- Job: hold a robot's battery down in its tub, and carry six power units above it.
- Datum: centre of the tub's floor, top face.
- Battery: 250 wide (x), 330 long (y), lid at z = 182, 20 kg. Plugs rise from the lid beyond y = ±130. Two rubber pads, 150 (x) by 24 mm and 5 mm thick, go on the lid at y = ±100, in a gap of 4.
- Fixing: M4 screws from below at (±140, ±90).
- Units, 1.7 kg together, each on two M4 screws from above. At y = 72: x = -106 and -4, 31 and 99. At y = 11: -111 and 11, 28 and 116. At y = -62: -106 and -18, 18 and 106.
- One fan blows air at the battery's flank on one side and another draws it off on the other, both centred at y = 0, z = 118.
- It goes in from above through an opening 300 x 370 mm.
- In a skid the battery pushes sideways with 160 N.
- 100 a year.

A hat shape does both jobs: two legs beside the battery and a flat top. The legs stand 254 mm apart, 2 mm clear of the battery on each side. The feet turn outward by 21 mm, which makes 296 mm overall and still passes the 300 mm opening. At 230 mm long, the top leaves the battery's plugs free. Its underside lies 4 mm over the lid, 1 mm less than the pads are thick. The pads hardly give: even soft rubber of 2 MPa would take 0.2 x 2 MPa x 150 mm x 24 mm = 1440 N each. The bare top, loaded in its middle, bows by 1 mm at 48 x 70 000 MPa x 538 mm⁴ / (254 mm)³ = 110 N, and at a few hundred with the units' cases on it. So as the feet are screwed down, the top bows up by most of that millimetre and holds the battery as a leaf spring.

I fold it from 3 mm 5052-H32. The units are screwed from above and the feet from below, where no spanner reaches the other side, so sixteen clinch nuts take the screws.

A window of 174 x 146 mm in each leg lets the fans' air reach the battery and leaves 28 mm strips. If the four strips took the whole push, each would bend with 40 N x 73 mm, or 68 MPa, well below yield.

The part in build123d (millimetres):

```python
"""Saddle. Holds the battery down, and carries the power units.

x and y run from the centre of the tub's floor; z = 0 lies 113.9 mm below the floor's top face, on which the feet stand."""

from build123d import *

SIDES = (1, -1)  # the robot's left, then its right
SHEET = 1.9
PLATE = 3.04
BEND_R, PLATE_R = 2, 3.5  # inside radii on the brake
CLINCH = {4: (5.4, 7.9), 5: (6.4, 8.7)}  # self-clinching nuts: the hole in the sheet, and the body
TUB_Z = 112
BATTERY = (250, 330, 175)
PAD_T = 5
PAD_SQUEEZE = 1
BATTERY_Z = TUB_Z + 2 * SHEET + PAD_T
SADDLE_Z = BATTERY_Z + BATTERY[2] + PAD_T - PAD_SQUEEZE + PLATE
SADDLE_L, SADDLE_X, SADDLE_FOOT = 230, 127, 21
SADDLE_SCREWS = [(140 * side, y) for y in (-90, 90) for side in SIDES]
EAR = 6
POWER_UNITS = {  # centre on the saddle, size, and the grid of sockets
    "Fuse block": ((-55, 72), (90, 50, 30), (4, 2)),
    "Contactor": ((65, 72), (56, 50, 40), (3, 2)),
    "Safety relay": ((-50, 11), (110, 44, 36), (6, 2)),
    "Brake battery": ((72, 11), (76, 66, 40), (1, 1)),
    "Converter 24 V": ((-62, -62), (76, 74, 30), (3, 1)),
    "Converter 12 V": ((62, -62), (76, 74, 30), (3, 1)),
}


def beside(points, distance, closed=False):
    """The polyline that runs at a distance to the left of the given one."""
    corners = [Vector(*p) for p in points]
    normals = [(b - a).normalized().rotate(Axis.Z, 90) for a, b in zip(corners, corners[1:] + corners[:closed])]
    before = [normals[-1 if closed else 0]] + normals
    after = normals + [normals[-1]]
    return [tuple(p + (m + n) * (distance / (1 + m.dot(n))))[:2] for p, m, n in zip(corners, before, after)]


def folded(points, thickness, radius=BEND_R):
    """Section of a bent sheet: one face follows the points, and the metal lies to their left."""
    corners = [Vector(*p) for p in points]
    lefts = [(b - a).cross(c - b).Z > 0 for a, b, c in zip(corners, corners[1:], corners[2:])]
    back = beside(points, thickness)
    with BuildSketch() as section:
        Polygon(*points, *reversed(back), align=None)
        for front, rear, left in zip(points[1:], back[1:], lefts):
            for corner, outside in ((front, left), (rear, not left)):
                fillet(section.vertices().sort_by_distance(corner)[0], radius + thickness * outside)
    return section.sketch


def at_height(points, z):
    return [(x, y, z) for x, y in points]


def ears(units):
    """Screw places of the bought units on the saddle."""
    return [(x + side * (size[0] / 2 + EAR), y) for (x, y), size, _ in units.values() for side in SIDES]


foot, x = TUB_Z + SHEET, SADDLE_X
half = [(x, SADDLE_Z - PLATE), (x, foot), (x + SADDLE_FOOT, foot)]
with BuildPart() as saddle:
    extrude(Plane.XZ * folded([*[(-u, v) for u, v in reversed(half)], *half], PLATE, PLATE_R), amount=SADDLE_L / 2, both=True)
    with BuildSketch(Plane.YZ):
        with Locations((0, (foot + SADDLE_Z) / 2)):
            RectangleRounded(SADDLE_L - 56, 146, 15)
    extrude(amount=x + 2 * PLATE, both=True, mode=Mode.SUBTRACT)
    with Locations(*at_height(SADDLE_SCREWS, foot), *at_height(ears(POWER_UNITS), SADDLE_Z)):
        Hole(CLINCH[4][0] / 2, 2 * PLATE)

result = saddle.part
```
